A range sensor on a robot's nose gets knocked and must come off forwards once one M3 screw is out, so it needs a carrier, 20 a year. Measured from the sensor's middle, its flat back is 29.5 x 13 mm with three soldered pins 2 mm apart, standing 0.8 mm proud, and its one ear, 7.5 mm wide, has the screw hole at 18.5 mm; a round lead, 2 mm thick, leaves from the pins. The nose wall is 4.7 mm thick, with a window 5.6 mm high that runs from 4.4 mm on the side away from the ear to 6.4 mm towards it, 6 mm of free depth behind, a foam seal round the window and room to slide the unit 2 mm sideways.

One screw holds only one end, so the carrier hooks the other end behind the wall. A spigot of 8 x 4.8 mm passes through the window and ends in a toe, 2 mm thick, that sticks out 2 mm on the side away from the ear. The unit goes in shifted towards the ear and slides back, which puts 1.6 mm of toe behind the wall. The spigot is 5.1 mm long, 0.4 mm more than the wall, and the toe's edge is chamfered so that it slides in.

A 1 mm plate, cut to the sensor's outline, presses the foam and doubles the ear, with a 3.6 mm hole for the screw. Behind the pins is a well of 6 x 2.8 x 4 mm, which is filled with epoxy to seal the joints, and a 2.4 mm hole leads the cable out.

The undercut toe and the small number suit printing in PA12 powder. The bonding face stays unpainted.

CAD program (FreeCAD, mm):

```python
"""Sensor back. It lies on the nose's seat at z = 0 and doubles the sensor's ear; its toe holds the outer end."""

import FreeCAD as App
import Part
from FreeCAD import Vector

M3_FREE = 3.6
LEAD_IN = 0.3
FLANGE_W = 5.2
SEAT_PLAY = 0.4  # a side, round what sits in a printed seat
SENSOR_L = 29.5
SENSOR_H = 13
SENSOR_R = 0.8
SENSOR_HOLES = 37
SENSOR_EAR = 7.5
NOSE_SEAT = 0.5
BACK_T, SPIGOT_L, SPIGOT_H, TOE = 1, 8, 4.8, 2
SPIGOT_DEPTH = FLANGE_W - NOSE_SEAT + SEAT_PLAY
SOLDER_WELL = (6, 2.8, 4)
NOSE_LEAD_HOLE = 2.4


def box_below(length, width, height, x=0, z=0):
    """A box centred on (x, 0), with its top at z."""
    return Part.makeBox(length, width, height, Vector(x - length / 2, -width / 2, z - height))


def sensor_ear(hole):
    x, r = SENSOR_HOLES / 2, SENSOR_EAR / 2
    outline = Part.Wire([
        Part.LineSegment(Vector(0, -r, 0), Vector(x, -r, 0)).toShape(),
        Part.Arc(Vector(x, -r, 0), Vector(x + r, 0, 0), Vector(x, r, 0)).toShape(),
        Part.LineSegment(Vector(x, r, 0), Vector(0, r, 0)).toShape(),
        Part.LineSegment(Vector(0, r, 0), Vector(0, -r, 0)).toShape(),
    ])
    ear = Part.Face(outline).extrude(Vector(0, 0, BACK_T))
    return ear.cut(Part.makeCylinder(hole / 2, BACK_T + 2, Vector(x, 0, -1)))


plate = box_below(SENSOR_L, SENSOR_H, BACK_T, z=BACK_T)
plate = plate.makeFillet(SENSOR_R, [e for e in plate.Edges if e.BoundBox.ZLength > BACK_T / 2])

spigot = box_below(SPIGOT_L, SPIGOT_H, SPIGOT_DEPTH)

toe = box_below(SPIGOT_L + TOE, SPIGOT_H, TOE, x=-TOE / 2, z=-SPIGOT_DEPTH)
toe_end = -SPIGOT_L / 2 - TOE
toe = toe.makeChamfer(LEAD_IN, [
    e for e in toe.Edges
    if abs(e.CenterOfMass.x - toe_end) < 0.01 and abs(e.CenterOfMass.y) < 0.01
])

back = plate.multiFuse([sensor_ear(M3_FREE), spigot, toe]).removeSplitter()
back = back.cut(box_below(*SOLDER_WELL, z=BACK_T))
back = back.cut(Part.makeCylinder(
    NOSE_LEAD_HOLE / 2, SPIGOT_DEPTH + TOE + BACK_T + 2, Vector(0, 0, -SPIGOT_DEPTH - TOE - 1)
))

result = back.removeSplitter()
Part.show(result)
```
